- Half of a fixed blade row between two rotor rows of a turbomolecular pump. Two halves slide in from opposite sides to close the ring.
- Datum: underside of the row's rim, z = 0.
- Spacer rings clamp the rim from above and below, between 324 and 331 mm diameter. A 331 mm lip surrounds it.
- The rotor's hub is 164 mm across here. Rotor blades pass above z = 7.5 and below z = −1.5.
- The rotor turns anticlockwise seen from above, and its blades' upper edges lead. Blades must lean opposite to the rotor's and fill the ring as far as possible.
- An air inrush may put 30 mbar across the row, about 90 N on a half. It must not touch the rotor.
- Must absorb heat radiated by the rotor. Corrosive gas.
- Quantity: 600 a year.

At 600 a year a press tool should cost less than milling dozens of thin blades. The half is laser-cut from 1.2 mm aluminium 5052 sheet, which bends without cracking. One press stroke then raises all 26 blades to 20°.

Each blade stays joined along its whole length to a 3.6 mm spoke. A 1.2 mm slit frees its other sides. The spokes run from an inner band to the rim. Only the rim is clamped: the band ties the spokes' inner ends together but hangs free, so in an inrush they bend as cantilevers. The blades' highest corners reach about 5.8 mm, 1.7 mm under the rotor row above.

The 330.6 mm rim leaves 0.2 mm a side in the lip. The 168 mm bore clears the hub by 2 mm, and a 0.4 mm gap between halves lets them close. Black nickel takes up radiated heat. Deflection in an inrush is still to be tested.

The model, in FreeCAD:

```python
"""Stator half 4."""

import FreeCAD as App
import Part
from FreeCAD import Vector
from math import radians, tan

ROTOR_ROOT = 82
ANGLE, BLADES, THICK, ROOT = 20, 54, 1.2, 90  # blade angle; pitches in the whole ring; sheet; windows' inner radius
STATOR_D, HUB_GAP, SPLIT = 330.6, 2, 0.2  # rim; gap to the rotor's hub; half the gap between halves
WINDOW_R, SPOKE_W, SLIT, BEND_K = 160, 3.6, 1.2, 0.38  # a pressed blade is bent up from a spoke


def bend_allowance():
    return radians(ANGLE) * (1 + BEND_K) * THICK


def window(inset=0):
    """The window beside a spoke whose edge is the x axis; with an inset, the blade that is left in it."""
    pitch, ends = radians(360 / BLADES), (ROOT + inset, WINDOW_R - inset)
    bend = bend_allowance() if inset else 0
    points = [Vector(x, 0, 0) for x in ends[::-1]]
    points += [Vector(x, SPOKE_W + inset + bend - x * tan(pitch), 0) for x in ends]
    return Part.Face(Part.makePolygon(points + points[:1])).extrude(Vector(0, 0, THICK))


def spoke_angles():
    return [(n + 1.5) * 360 / BLADES for n in range(BLADES // 2 - 1)]


def half_ring():
    ring = Part.makeCylinder(STATOR_D / 2, THICK).cut(Part.makeCylinder(ROTOR_ROOT + HUB_GAP, THICK))
    return ring.common(Part.makeBox(2 * STATOR_D, STATOR_D, THICK, Vector(-STATOR_D, SPLIT, 0)))


def pressed_blade():
    hinge, axis = Vector(0, 0, 2 * THICK), Vector(-1, 0, 0)  # the bend's radius is one thickness
    tab = window(SLIT)
    root_face = max(tab.Faces, key=lambda f: f.CenterOfMass.y)
    bend = root_face.revolve(hinge, axis, ANGLE)
    return bend.fuse(tab.rotated(hinge, axis, ANGLE)).removeSplitter()


def pressed_half():
    def at_spokes(shape):
        return [shape.rotated(Vector(0, 0, 0), Vector(0, 0, 1), angle) for angle in spoke_angles()]

    plate = half_ring().cut(at_spokes(window()))
    return plate.multiFuse(at_spokes(pressed_blade())).removeSplitter()


result = pressed_half()
Part.show(result)
```
